Under a roller conveyor for cartons hangs a geared motor that drives one roller by a round belt, and it needs a carrier, 100 a year. Taking the underside of the conveyor's side members as zero height, its centre plane as y = 0 and the driven roller's axis as x = 0 (mm), these members offer flat undersides from 215 to 259 on both sides and have their outer faces at 265; the motor's shaft lies along y at 75 below, its feet stand 152 below with M8 threads at x = ±50, y = 0 and 120, its round body reaches 68 from the shaft, and the belt, 6 mm of round polyurethane stretched by a tenth, runs straight up at y = 160. The motor weighs 7.8 kg and turns with up to 30 N m, and a speed controller, 56 deep with two M5 threads at x = -30 and 55, 55 below, must be within reach from the near side, where y is negative.

The motor must hang between two side members with the belt free above it, which suggests a U open at the top. It is laser-cut from 3 mm 304 and bent twice, and its upper edges are welded to the side members' undersides. Stainless needs no paint after that welding.

- The walls are 155 mm high, so the floor's upper face lies 152 mm down, where the motor's feet stand.
- The tray is 160 mm long, 18 mm more at each end than the 124 mm motor foot.
- The near wall stands at 220 mm and the far one at 240 mm, both under the side members. The controller on the near wall then stands out only 11 mm past the conveyor's outer face.
- The motor's weight bends the floor with 76 x 460 / 4 = 8,700 N mm, or 36 MPa. Its torque adds at most 3 x 30,000 / (160 x 9) = 63 MPa of shear.
- The belt pulls harder than the weight: its two strands lift the motor with up to some 200 N at y = 160, and slip before they pull more. The far wall holds 200 x 380 / 460 = 165 N of that, which bends the floor at the nearest feet, 120 mm away, with 19,800 N mm, or 83 MPa. With the shear that makes 137 MPa at most, and 304 yields only above 200.

Four 9 mm holes take the motor, two of 5.5 mm the controller.

The model, in CadQuery:

```python
"""Motor tray. Here z = 0 is the shop floor, and the side members' undersides lie at z = 440."""

import cadquery as cq

SIDE_Z0 = 440
SIDE_T = 3
TRAY_W = 160
TRAY_Z = 285
TRAY_YS = (-220, 240)
MOTOR_FEET = (100, 120)
CLEAR = {3: 3.4, 4: 4.5, 5: 5.5, 6: 6.6, 8: 9, 10: 11, 12: 13.5, 14: 15.5, 16: 17.5}
CONTROL_Z, CONTROL_SCREW_XS = 385, (-30, 55)

length = TRAY_YS[1] - TRAY_YS[0]
height = SIDE_Z0 - TRAY_Z
mid_y = sum(TRAY_YS) / 2

inside = (
    cq.Workplane("XY", origin=(0, mid_y, TRAY_Z + SIDE_T))
    .box(TRAY_W, length - 2 * SIDE_T, height - SIDE_T, centered=(True, True, False))
    .edges("|X and <Z")
    .fillet(SIDE_T)
)
tray = (
    cq.Workplane("XY", origin=(0, mid_y, TRAY_Z))
    .box(TRAY_W, length, height, centered=(True, True, False))
    .edges("|X and <Z")
    .fillet(2 * SIDE_T)
    .cut(inside)
)

motor_holes = (
    cq.Workplane("XY", origin=(0, 60, TRAY_Z))
    .rarray(*MOTOR_FEET, 2, 2)
    .circle(CLEAR[8] / 2)
    .extrude(SIDE_T)
)
control_holes = (
    cq.Workplane("XZ", origin=(0, TRAY_YS[0] + SIDE_T, CONTROL_Z))
    .pushPoints([(x, 0) for x in CONTROL_SCREW_XS])
    .circle(CLEAR[5] / 2)
    .extrude(SIDE_T)
)

result = tray.cut(motor_holes).cut(control_holes)
```
